A motor stands out through the face of a sheet cover, under a hood of its own. The hood's front, top and bottom are one folded strip, 187 mm wide. We still lack its two side walls.

Datum: the cover's face, at the hood's mid-height. Seen from the side, the strip's outer outline is 200 mm high and 140 deep, and both outer corners are bevelled 22 x 45°. The walls lie against the strip's cut edges and are welded there. Each wall must also be held to the cover's face, where M4 threads wait 11 mm outward from the wall's inner side, 80 mm above and below the datum. There are 80 mm of free face beyond each wall.

The hood keeps off dust and takes the odd kick. It is coated after welding. Every machine has two hoods: 480 walls a year.

The wall repeats the strip's outline, 140 deep and 200 high with two 22 mm bevels, so its edge is flush with the strip all round and the weld has a clean corner to follow.

Along the cover it folds outward into a lip 19.5 mm wide. The lip carries two 4.5 mm holes, 11 mm from the wall's inner side and 80 up and down, where a key reaches them from outside with the hood in place. Turned inward, the lip would hide its screws under the hood.

The outline and holes are symmetrical about mid-height, so the same piece, turned over end for end, makes the left and the right wall.

Steel DC01, 1.5 mm thick, is laser-cut and bent once. The lip and the welded strip brace it on all sides, so it needs no ribs.

CAD program (build123d, mm):

```python
"""Cap cheek. Its x runs out from the drive cover."""

import math
from build123d import *

SHEET = 1.5
MOTOR_CAP = (187, 200, 140)
MOTOR_CAP_CORNER = 22
MOTOR_CAP_LIP = 18
CHEEK_SCREWS = [(s * (MOTOR_CAP[0] / 2 + 11), h) for s in (-1, 1) for h in (-80, 80)]
CLEAR = {3: 3.4, 4: 4.5, 5: 5.5, 6: 6.6, 8: 9, 10: 11}
RIGHT, LEFT, FRONT, REAR, UP, DOWN = (Vector(v) for v in ((1, 0, 0), (-1, 0, 0), (0, 1, 0), (0, -1, 0), (0, 0, 1), (0, 0, -1)))


def at(origin=(0, 0, 0), z=UP, x=None):
    """A place: its origin, where its z points and, if that matters, its x."""
    return Plane(origin=origin, z_dir=z, x_dir=x).location


def pierce(points, d):
    """Round holes in the open sketch."""
    with Locations(*points):
        Circle(d / 2, mode=Mode.SUBTRACT)


def flange(a, b, t, *legs, inset=0):
    """Folds the sheet that lies on z = 0 along its edge from a to b (anticlockwise), with an inside radius of t.

    Each leg is (angle, length): a positive angle folds upward, and lengths run along the underside from corner to corner.
    """
    a, b = Vector(a), Vector(b)
    along = (b - a).normalized()
    radii = [2 * t if angle > 0 else t for angle, _ in legs]
    backs = [r * math.tan(math.radians(abs(angle)) / 2) for r, (angle, _) in zip(radii, legs)] + [0]
    point, way, edges = Vector(-backs[0], 0), Vector(1, 0), []
    edges.append(Edge.make_line(point, point + Vector(0, t)))
    for k, (angle, length) in enumerate(legs):
        side = way.rotate(Axis.Z, 90)
        centre, ahead = point + side * math.copysign(radii[k], angle), way.rotate(Axis.Z, angle)
        run = ahead * (length - backs[k] - backs[k + 1])
        ends = []
        for start in (point, point + side * t):
            middle, end = (centre + (start - centre).rotate(Axis.Z, turn) for turn in (angle / 2, angle))
            edges += [Edge.make_three_point_arc(start, middle, end), Edge.make_line(end, end + run)]
            ends.append(end + run)
        point, way = ends[0], ahead
    edges.append(Edge.make_line(*ends))
    across = Plane(origin=b - along * inset, x_dir=along.cross(UP), z_dir=-along)
    with Locations(at((a + b) / 2, UP, along)):
        Box((b - a).length + 8 * t, 2 * backs[0], 4 * t, mode=Mode.SUBTRACT)
    extrude(across * Face(Wire(edges)), amount=(b - a).length - 2 * inset, dir=-along)


def plate(outline, t, holes=()):
    """A flat cut from sheet: its corners, and holes as (points, diameter)."""
    with BuildSketch() as flat:
        Polygon(*outline, align=None)
        for points, d in holes:
            pierce(points, d)
    extrude(flat.sketch, amount=t, dir=UP)


(w, h, deep), c = MOTOR_CAP, MOTOR_CAP_CORNER
outline = [(0, -h / 2), (deep - c, -h / 2), (deep, c - h / 2), (deep, h / 2 - c), (deep - c, h / 2), (0, h / 2)]
with BuildPart() as cheek:
    plate(outline, SHEET)
    flange(outline[-1], outline[0], SHEET, (90, MOTOR_CAP_LIP + SHEET))
    with BuildSketch(Plane.YZ):
        with Locations(*[(y, a - w / 2) for a, y in CHEEK_SCREWS if a > 0]):
            Circle(CLEAR[4] / 2)
    extrude(amount=SHEET, mode=Mode.SUBTRACT)

result = cheek.part
```
